A corner wheel of a delivery robot consists of two identical rows of twelve rollers, and this part joins them and runs on two 6001 bearings (28 mm outside, 8 wide). From the wheel's middle plane, the rows fill 3 to 23 mm on each side, with a bore of 36.2 mm and four M4 x 25 screws each on a 62 mm circle, put in from outside; the second row faces the other way and must stand half a roller pitch, 15 degrees, from the first. The bearing stack runs from 18 mm inboard to 15 mm outboard, either row may take 310 N from a bump, the wheel gets wet and salty, and we make 400 a year.

The rows leave 6 mm between them, and that becomes a flange 74 mm across on a barrel of 36 mm, which centres both rows. I turn it from 6061-T6 bar; 400 a year don't pay for a die.

Both rows are screwed to the same flange from opposite sides. Eight tapped holes at 45 degrees serve them in turn. Since 45 degrees is one and a half roller pitches, this also sets the rows half a pitch apart, and nobody has to align anything. The 25 mm screws pass 20 mm of row and hold in 5 mm of thread.

Each end has a bearing seat of 27.98 mm, a press fit, 8 mm deep, with a 24 mm bore between as shoulder for the outer rings. The bearings' centres are 25 mm apart. A bump on the outer row lies 2 mm beyond the outer one, which then carries 310 x 27 / 25 = 335 N, a small load for a 6001.

The part in CadQuery (millimetres):

```python
"""Omni hub."""

import cadquery as cq

ROW_PITCH = 26
PLATE_T = 10
HUB_D, HUB_FLANGE_D, HUB_Z, HUB_BOLT_R = 36, 74, (-18, 15), 31
BEARINGS = {6001: (12, 28, 8, 17.1), 6002: (15, 32, 9, 20.4), 6903: (17, 30, 7, 21.2)}  # bore, outside, width, inner ring
SEATS = {number: (outside - 0.02, width) for number, (_, outside, width, _) in BEARINGS.items()}  # N7, a press fit for the outer ring


def omni_hub_profile():
    """Outside and bore as (r, z)."""
    (low, high), r, flange = HUB_Z, HUB_D / 2, ROW_PITCH / 2 - PLATE_T
    seat, width = SEATS[6001]
    outside = [(r - 0.5, low), (r, low + 0.5), (r, -flange), (HUB_FLANGE_D / 2, -flange), (HUB_FLANGE_D / 2, flange), (r, flange), (r, high - 0.5), (r - 0.5, high)]
    bore = [(seat / 2 + 0.5, high), (seat / 2, high - 0.5), (seat / 2, high - width), (12, high - width), (12, low + width), (seat / 2, low + width), (seat / 2, low + 0.5), (seat / 2 + 0.5, low)]
    return outside, bore


outside, bore = omni_hub_profile()
hub = cq.Workplane("XZ").polyline(outside + bore).close().revolve(360, (0, 0, 0), (0, 1, 0))
holes = cq.Workplane("XY", origin=(0, 0, -10)).polarArray(HUB_BOLT_R, 0, 360, 8).circle(4 / 2).extrude(20)

result = hub.cut(holes)
```
